- Cross member at the drive end of a shredder stand's welded top frame. It also carries one end of the seat that stops the gearbox from turning.
- Datum: middle of the rail, at the frame's top and outer face.
- Two long rails, 80 x 80 mm, meet it at mitred corners. The frame is 720 mm wide outside and flush on top.
- An 80 x 80 mm leg stands under each corner, with centres 640 mm apart.
- A seat rail, 120 mm wide and 80 mm high, butts against the inner face, centred 205 mm forward.
- A seat plate lies on top, from 150 to 280 mm forward. Two of its M16 threads are 175 and 235 mm forward and 35 mm in. They are tapped in place, and the screws come 4.5 mm through.
- In a jam the gearbox puts 10.5 kN, up or down, on the seat. This rail's share is 10.5 x 198 / 305 = 6.8 kN, 205 mm forward.
- Dusty hall, hosed nearby.
- 120 a year.

The rail has to close a mitred frame and take 6.8 kN close to one leg.

- **Stock:** S235 tube, 80 x 80 x 6 mm, sawn, drilled, welded in and painted. It has the long rails' outside size, so the mitres close and the top is flush.
- **Ends:** cut at 45 degrees, 720 mm long outside and 560 mm inside.
- **Holes under the threads:** two of 18 mm, through the top and bottom walls. Without them the M16 tap and the screw tips would run into the tube's top wall. The lower openings let swarf fall out.
- **Strength:** between the legs the load bends the rail with 6.8 x 115 x 525 / 640 = 641 Nm. Taking the section weakened by a hole, 31.5 cm³, that is about 20 MPa, so the holes need no reinforcement.
- A 4 mm hole sits at mid-length in the short side.

The part in build123d (millimetres):

```python
"""Drive rail. The origin is the middle of the tube's section, so the brief's datum lies at y = -40, z = 40; forward is -X, outward -Y and up +Z."""

from build123d import *

DRIVE, TAIL = 1, -1  # the ends, along x
ENDS = (DRIVE, TAIL)
TUBE = 80
STAND_SECTION = (TUBE, TUBE, 6, 8)
STAND_L = 1300
STAND_W = 720
STAND_X = 195
TAP_ROOM_D = 18  # holes under the seat plate's threads, for the tap, its swarf and the screw's tip
VENT_D = 4  # the vent that all rails of the stand get; this one also breathes through its lower 18 mm holes
LEG_X = (STAND_L - TUBE) / 2
PIN_X = 698
PIN_Y = -205
BRACKET_SCREWS = [(x, y) for x in (-112, 0, 112) for y in (-30, 30)]
UP = (Align.CENTER, Align.CENTER, Align.MIN)


def vent_side(mitred, brace):
    """A brace is vented toward the rear, a mitred rail on its short side, a square-cut one underneath."""
    return Vector(0, 0, 1) if brace else Vector(0, 1, 0) if mitred else Vector(0, 0, -1)


DRIVE_RAIL_HOLES = [(PIN_Y + y, STAND_X + LEG_X - PIN_X - x, TAP_ROOM_D) for x, y in BRACKET_SCREWS[4:]]
length = STAND_W
section = STAND_SECTION
mitred = True
holes = DRIVE_RAIL_HOLES
vented = True
brace = False

wide, high, wall, corner = section
with BuildPart() as part:
    with BuildSketch(Plane.YZ):
        RectangleRounded(wide, high, corner)
        RectangleRounded(wide - 2 * wall, high - 2 * wall, corner - wall, mode=Mode.SUBTRACT)
    extrude(amount=length / 2, both=True)
    for end in ENDS if mitred else ():
        split(bisect_by=Plane((end * length / 2, -wide / 2, 0), z_dir=(-end, -1, 0)))
    for x, y, diameter in holes:
        with Locations((x, y)):
            Hole(diameter / 2)
    if vented:
        with Locations(Plane((0, 0, 0), z_dir=vent_side(mitred, brace))):
            Cylinder(VENT_D / 2, wide, align=UP, mode=Mode.SUBTRACT)

result = part.part
```
